A centrifuge motor stands on three rubber mounts, so that motor and rotor can settle on their common axis. The mounts are set wider than the motor's own threads, and a part is needed to join them. Positions are from the motor's axis; 90 degrees is to the back.

- Mounts: 25 mm across, with M6 threads, on 95 mm radius at 90, 210 and 330 degrees.
- Motor: 130 mm across, flat underneath, with M6 threads 14 mm deep on 52 mm radius at the same three angles.
- Floor: 20 mm below the mounts' tops.
- In front, a switch bracket rises past this part. Its nearest edge is 66.2 mm from the axis, and the two must never touch as the motor sways.
- Cooling air rises from the floor round the motor, and should not be blocked.
- Load: motor and loaded rotor, about 14 kg. The part should be stiff beside the rubber.
- Quantity: 800 a year.

Three mounts call for a triangle. A disc that reached them would cover the air's way up and would run into the switch bracket. The triangle's sides lie only 64 mm from the axis, just inside the motor's own edge. The front side therefore clears the bracket by 2.2 mm, and air passes on all three sides.

The corners are rounded to 16 mm, almost concentric with the mounts' holes, and fully cover the 25 mm mounts.

Each corner carries a third of the weight, about 46 N, over the 43 mm between mount and motor screw. That is 2 N m, or about 9 MPa in 4 mm plate at the motor screw. The thickness is there for stiffness, so that the movement stays in the rubber.

All six screw holes are 6.6 mm, for M6. The motor's screws go in from below, where the 20 mm of height has room for their heads. There is also a 50 mm hole in the middle.

The part is flat, so laser cutting from S235 finishes its shape, and zinc plating protects it.

The part in FreeCAD (millimetres):

```python
"""Motor plate."""

import math

import FreeCAD as App
import Part
from FreeCAD import Vector


def ring_of(radius, count, start):
    """Points spaced evenly on a circle about the origin, from a start angle in degrees."""
    angles = [math.radians(start + i * 360 / count) for i in range(count)]
    return [Vector(radius * math.cos(a), radius * math.sin(a), 0) for a in angles]


PLATE = 4
MOUNTS = ring_of(95, 3, 90)
MOTOR_SCREWS = ring_of(52, 3, 90)


def rods(d, z0, z1, points=((0, 0, 0),)):
    """Cylinders that stand square to the XY plane at points of it."""
    return [Part.makeCylinder(d / 2, z1 - z0, Vector(x, y, z0)) for x, y, _ in points]


corners = ring_of(128, 3, 90)
outline = Part.Face(Part.makePolygon(corners + corners[:1]))
plate = outline.extrude(Vector(0, 0, PLATE))
uprights = [e for e in plate.Edges if e.BoundBox.ZLength > PLATE / 2]
plate = plate.makeFillet(16, uprights)
plate = plate.cut(rods(6.6, 0, PLATE, MOUNTS + MOTOR_SCREWS) + rods(50, 0, PLATE))

result = plate
Part.show(result)
```
